A plastic release box, 86 x 74 mm in plan, hangs under a drone with a 10 kg load, and this part closes its top and carries it. Above is a round neck with a 34 mm flange, 10 mm thick, and four M3 x 14 screws on a 26 mm circle, at 45 degrees to the box's sides. From the neck's axis, the box's middle lies 5 mm aft and its M4 inserts at 37 mm to each side, 26 mm forward, and 8 mm to each side, 36 mm aft; a supply lead in a 5 mm grommet passes 24 mm aft. A pull-up loads the box with 330 N, 7 mm forward of the axis; 150 a year.

The box's pull comes in at its inserts and draws the lid away from the neck's flange, so it leaves through the neck's four screws and the lid works as a plate in bending. The forward inserts carry most: 330 x 43 / 62 / 2 = 114 N each, 32.5 mm from the nearest neck screw. Over a strip as wide as the flange, less that screw's 3 mm hole, 5 mm of 6061 sees 114 x 32.5 / 129 = 29 MPa, where 6061-T6 yields at about 240.

The thickness also serves the neck's screws. They pass the 10 mm flange and find 4 mm of thread in the lid, eight turns, with no nuts inside the box.

The outline, 86 x 74 mm with 4 mm corners, matches the box and is laser-cut from plate. The small holes are drilled and tapped in a jig: four of 4.5 mm for the box, four M3 for the neck and one of 5 mm for the grommet, whose rim clears the flange by 3.7 mm.

CAD program (CadQuery, mm):

```python
"""Release lid."""

import math
import cadquery as cq

CLEAR = {2.5: 2.9, 3: 3.4, 4: 4.5, 5: 5.5, 6: 6.6}  # clearance holes
NECK_PCD = 26
BOX = (86, 74, 81)
BOX_Y = 5
LID_T = 5
BOX_SCREWS = [(side * x, BOX_Y + y) for side in (-1, 1) for x, y in ((37, -31), (8, 31))]
LID_LEAD, LID_LEAD_D = (0, 24), 5  # the supply lead's way down through the lid


def polar(r, degrees):
    return r * math.cos(math.radians(degrees)), r * math.sin(math.radians(degrees))


NECK_SCREWS = [polar(NECK_PCD / 2, 45 + 90 * k) for k in range(4)]

holes = [(CLEAR[4], BOX_SCREWS), (3, NECK_SCREWS), (LID_LEAD_D, [LID_LEAD])]

piece = (
    cq.Workplane("XY")
    .box(BOX[0], BOX[1], LID_T, centered=(True, True, False))
    .edges("|Z")
    .fillet(4)
    .translate((0, BOX_Y, 0))
)
for d, centres in holes:
    piece = piece.cut(cq.Workplane("XY").pushPoints(centres).circle(d / 2).extrude(LID_T))

result = piece
```
